Needed: the pivot for a bolt that swings up to close a torch clamp and drops away to open it.

Measured from the middle of the pivot axis, x along it and z toward the closed bolt:
- The bar turns through about 190° by hand in 6 H7 holes. These are in two plates 4.76 mm thick, with inner faces at x = ±30.25. It must stay in without pinching them.
- The bolt stands at x = 0. Its body is 6 mm across and ends in a flat shoulder at z = 5. Below that is an M4 foot 10 mm long, without thread for its first 1.5 mm.
- The bolt pulls with up to 1.75 kN, straight along z.
- The bolt must be replaceable.
- Yearly need: 400. Spatter and dust.

This is a beam loaded in the middle, exactly where it has to be drilled. The moment is 1750 × 65.3 / 4 = 28.6 N m. With the M4 hole through it, a 12 mm bar keeps about 79 mm³, which gives 360 MPa. That calls for a strong steel: 42CrMo4, tempered to 800 MPa and turned as sold.

A 6.2 mm spot face at z = 5 gives the bolt's shoulder a flat seat on the round bar. Below it the hole is opened to 4.2 mm for 1.5 mm, so the unthreaded neck of the foot doesn't jam before the shoulder sits.

The ends are 5.95 mm journals. Shoulders and end faces each stand 0.25 mm clear of the plates, and an M4 screw in each tapped end closes on the bar itself, so the bar swings freely however tight the screws are.

The part in FreeCAD (millimetres):

```python
"""Swing bar."""

import FreeCAD as App
import Part
from FreeCAD import Vector

PLATE_T = 4.76
SPAN = 60.5  # between the side plates
OUTER_X = SPAN / 2 + PLATE_T
BAR_D = 12
JOURNAL_D = 5.95  # greased where it turns
END_PLAY = 0.25  # at each face of both plates
BAR_CHAMFER = 0.3
END_THREAD, END_PITCH = 4, 0.7
END_SCREW_L = 10
END_CORE = END_THREAD - END_PITCH
TAP_LEAD = 2.5 * END_PITCH  # of a form C tap
THREAD_SPARE, DRILL_SPARE = 1.25, 1.5  # full thread past the screw's tip, and hole past the tap
DRILL_POINT = 0.3  # of the drill's diameter, at 118 degrees
STUD_THREAD = 6
STUD_SEAT = 5  # the bolt's shoulder, above the bar's axis
FOOT_THREAD = 4
FOOT_RUNOUT, FOOT_PLAY = 1.5, 0.2
TAPPED = END_SCREW_L + THREAD_SPARE + TAP_LEAD
TURNING_ENDS = (SPAN / 2 - END_PLAY, OUTER_X + END_PLAY, JOURNAL_D, TAPPED)


def bar_profile(shoulder, end, diameter, tapped):
    """Half section of the bar, with a journal and a tapped hole at each end."""
    journal, thread, core = diameter / 2, END_THREAD / 2, END_CORE / 2
    floor = end - tapped - DRILL_SPARE
    side = [
        (floor - DRILL_POINT * END_CORE, 0),
        (floor, core),
        (end - tapped, core),
        (end - tapped, thread),
        (end, thread),
        (end, journal - BAR_CHAMFER),
        (end - BAR_CHAMFER, journal),
        (shoulder, journal),
        (shoulder, BAR_D / 2),
    ]
    outline = side + [(-x, r) for x, r in reversed(side)]
    points = [Vector(x, r, 0) for x, r in outline]
    return Part.Face(Part.makePolygon(points + points[:1]))


bar = bar_profile(*TURNING_ENDS).revolve(Vector(0, 0, 0), Vector(1, 0, 0), 360)

foot_hole = Part.makeCylinder(FOOT_THREAD / 2, 2 * BAR_D, Vector(0, 0, -BAR_D))
stud_bore = Part.makeCylinder((STUD_THREAD + FOOT_PLAY) / 2, BAR_D, Vector(0, 0, STUD_SEAT))
runout = Part.makeCylinder((FOOT_THREAD + FOOT_PLAY) / 2, BAR_D, Vector(0, 0, STUD_SEAT - FOOT_RUNOUT))
bar = bar.cut(foot_hole).cut(stud_bore).cut(runout)

result = bar.removeSplitter()
Part.show(result)
```
